Inside a lamp's dome shade, one piece carries the bulb arms and the electrical parts and closes the wiring housing from below. Positions are (x, y) in mm from the pole's axis.

- A threaded M10 tube passes at (0, 0). Nuts 16 mm across flats clamp the piece there, and nothing else supports it.
- M10 bulb arms at (0, 28) and (0, −28), each held by two nuts.
- Cord grip with an M10 neck at (26, 0). The cord may be pulled down with 60 N.
- Terminal block on an M3 screw at (−23, 25).
- Earth screw, M4, at (24, −26). It must connect electrically to the central tube.
- A round metal cup, 100 mm outside and 1 mm thick, stands on top and must be closed all round.
- Dry rooms; 1,500 a year, without press tools.

Since the earth path runs through this piece, it is steel, zinc-plated so that it stays conductive under the toothed washers. A flat disc needs no tooling: it is laser-cut, tumbled and plated.

The disc is 102 mm across, 1 mm beyond the cup all round. All six holes are plain clearance holes, so nothing is tapped in thin sheet: four of 10.5 mm for the M10 threads, one of 3.4 mm for the block and one of 4.5 mm for the earth screw.

The cord's pull sets the thickness. It acts 26 mm out, or 18 mm beyond the central nut's flat. Even if only a 30 mm wide strip resists, 2 mm of steel sees 60 × 18 / (30 × 2² / 6) = 54 MPa.

The part in FreeCAD (millimetres):

```python
"""Cluster cover. Carries nipples, cord grip, terminal block and earth screw"""

import FreeCAD as App
import Part
from FreeCAD import Vector

LAMP_HOLE = 10.5
COVER_D, COVER_T = 102, 2
NIPPLE_Y = 28
CORD_X = 26
BLOCK_AT = (-23, 25)
BLOCK_HOLE = 3.4
EARTH_AT = (24, -26)
EARTH_HOLE = 4.5

cover = Part.makeCylinder(COVER_D / 2, COVER_T)

holes = [
    Part.makeCylinder(LAMP_HOLE / 2, COVER_T + 2, Vector(x, y, -1))
    for x, y in [(0, 0), (0, NIPPLE_Y), (0, -NIPPLE_Y), (CORD_X, 0)]
]
holes.append(Part.makeCylinder(BLOCK_HOLE / 2, COVER_T + 2, Vector(*BLOCK_AT, -1)))
holes.append(Part.makeCylinder(EARTH_HOLE / 2, COVER_T + 2, Vector(*EARTH_AT, -1)))

result = cover.cut(holes)
Part.show(result)
```
